A link takes the motion of a toy's wheel axle back to its rear legs. The datum is the axle in x, the body's middle plane in y and the wall in z. On the axle, at z = 9, an eccentric disc 7.2 mm across and 2.5 wide, centred at y = −20.15, moves 1.84 mm each way. The legs turn 12.5 degrees each way about a post at x 66, y 0, and carry a 2 mm upright pin 8.5 mm from it, at y = −8.5 in mid stroke, reaching from z = 18 to 21.3. Two fixed guides at x = ±11, y = −20.1 have slots 2.6 mm wide with their floor at z = 18.2. They are open above, and ribs of the toy's shell over them, at z = 20.5, hold the link down. A bulkhead at x = 32 leaves an opening from y = −11 to −2, up to z = 20.5. Between guides and bulkhead the link may reach y = +5. If a child forces a leg, the pin moves 4 mm too far, and the force must stay under 6 N. 200,000 a year are needed.

The link must be stiff enough to rock free legs, yet give way when one is forced. Acetal suits both, as it springs well and slides well, and injection moulding makes link and spring in one piece. The bar is 2.2 mm wide and 2 mm high. Between guides and bulkhead it swings out in a bow to y = +3, then returns to the pin.

I estimate 1.2 N/mm for the bow, so 4 mm costs about 5 N, to be tested. The bending lever from the pin's line to the guided bar is 11.6 mm, so the stress is 5 × 11.6 / 1.61 = 36 MPa where the bar is straight. The bends carry the same moment, and at their inner radius of 0.9 mm the curve raises the stress about 1.6 times, to 58 MPa. Acetal yields at some 65 MPa, so it stands this too, but with little to spare.

A fork hangs down over the disc, its faces 7.4 mm apart and straight over the disc's whole rise and fall. Its tips flare, so it finds the disc when lowered from above. The pin's path curves by 0.2 mm, so the closed eye is a slot, 2.25 by 2.45 mm, with a 1 mm wall.

The part in build123d (millimetres):

```python
"""Rear rod.

The part has the axle at x = 0; HIP_X, WHEEL_X, GUIDE_XS and ROD_BOW count x from a point 14 mm ahead of it.
"""

import math
from build123d import *

HIP_X = 80
WHEEL_X = 14
SWING = 12.5  # each leg pair, either way
DRAFT = 0.7
GAP = 0.2  # between mouldings that pass each other
HUB_Z = 18
RING_Z = HUB_Z + GAP
LEVER = 8.5  # the rod's pin on a hub, beside the post
LEVER_PIN_D = 2
THROW = LEVER * math.sin(math.radians(SWING))
ECCENTRIC_D = 7.2
ROD_W, ROD_T, ROD_Z, ROD_OUT_Y = 2.2, 2, RING_Z + 0.1, 20.1
ROD_BOW = [(30, -ROD_OUT_Y), (31.2, 3), (36.4, 3), (48, -LEVER)]
FORK_Z, PRONG_Z, PRONG_T, FORK_LEAD = 14.8, 5.9, (1.7, 3.6), 0.8  # PRONG_T: a prong's thickness at its tip, before the lead-in takes 0.8 off it, and at the rod
GUIDE_XS = (WHEEL_X - 11, WHEEL_X + 11)  # a guide on each side of the fork


def lean(height, degrees=DRAFT):
    return height * math.tan(math.radians(degrees))


def inset(points, by):
    """A closed outline, with every side moved inward."""
    area = sum(a[0] * b[1] - a[1] * b[0] for a, b in zip(points, [*points[1:], points[0]]))
    moved = []
    for k, here in enumerate(points):
        before, after = (Vector(here) - Vector(points[k - 1])).normalized(), (Vector(points[(k + 1) % len(points)]) - Vector(here)).normalized()
        shift = (before + after) * (by * math.copysign(1, area) / (1 + before.dot(after)))
        moved.append((here[0] - shift.Y, here[1] + shift.X))
    return moved


def block(x0, x1, y0, y1, tip, root):
    """A drafted rib, pad or pocket with these sizes at its tip."""
    return Solid.make_loft([Wire.make_polygon([(x, y, z) for x, y in inset([(x0, y0), (x1, y0), (x1, y1), (x0, y1)], by)])
                            for z, by in ((tip, 0), (root, -lean(abs(root - tip))))], ruled=True)


def prism(points, plane, start, end):
    with BuildPart() as body:
        with BuildSketch(plane.offset(start)):
            Polygon(*points, align=None)
        extrude(amount=end - start, dir=plane.z_dir)
    return body.part


reach = HIP_X - WHEEL_X

half, bore, wander = ECCENTRIC_D / 2 + 0.1, LEVER_PIN_D + 0.25, LEVER * (1 - math.cos(math.radians(SWING)))
prong = [(half - 0.8, FORK_Z), (half, FORK_Z - 0.8), (half + 0.07, PRONG_Z + 1), (half + FORK_LEAD, PRONG_Z), (half + PRONG_T[0], PRONG_Z), (half + PRONG_T[1], ROD_Z)]
with BuildPart() as fork:
    add(prism([*prong, *((-x, z) for x, z in reversed(prong))], Plane.XZ, ROD_OUT_Y - ROD_W, ROD_OUT_Y + ROD_W))
    add(block(-10, 10, -ROD_OUT_Y - ROD_W / 2 + 0.17, -ROD_OUT_Y + ROD_W / 2 - 0.17, PRONG_Z - 0.1, ROD_Z + 0.1), mode=Mode.INTERSECT)
with BuildPart() as link:
    with BuildSketch(Plane.XY.offset(ROD_Z)):
        with BuildLine():
            FilletPolyline((GUIDE_XS[0] - WHEEL_X - THROW - 1.4, -ROD_OUT_Y), *((x - WHEEL_X, y) for x, y in ROD_BOW), (reach, -LEVER), radius=2)
        trace(line_width=ROD_W)
        with Locations((reach, wander / 2 - LEVER)):
            SlotCenterToCenter(wander, bore + 2, rotation=90)
            SlotCenterToCenter(wander, bore, rotation=90, mode=Mode.SUBTRACT)
    extrude(amount=ROD_T, dir=(0, 0, 1))
    add(fork.part)

result = link.part
```
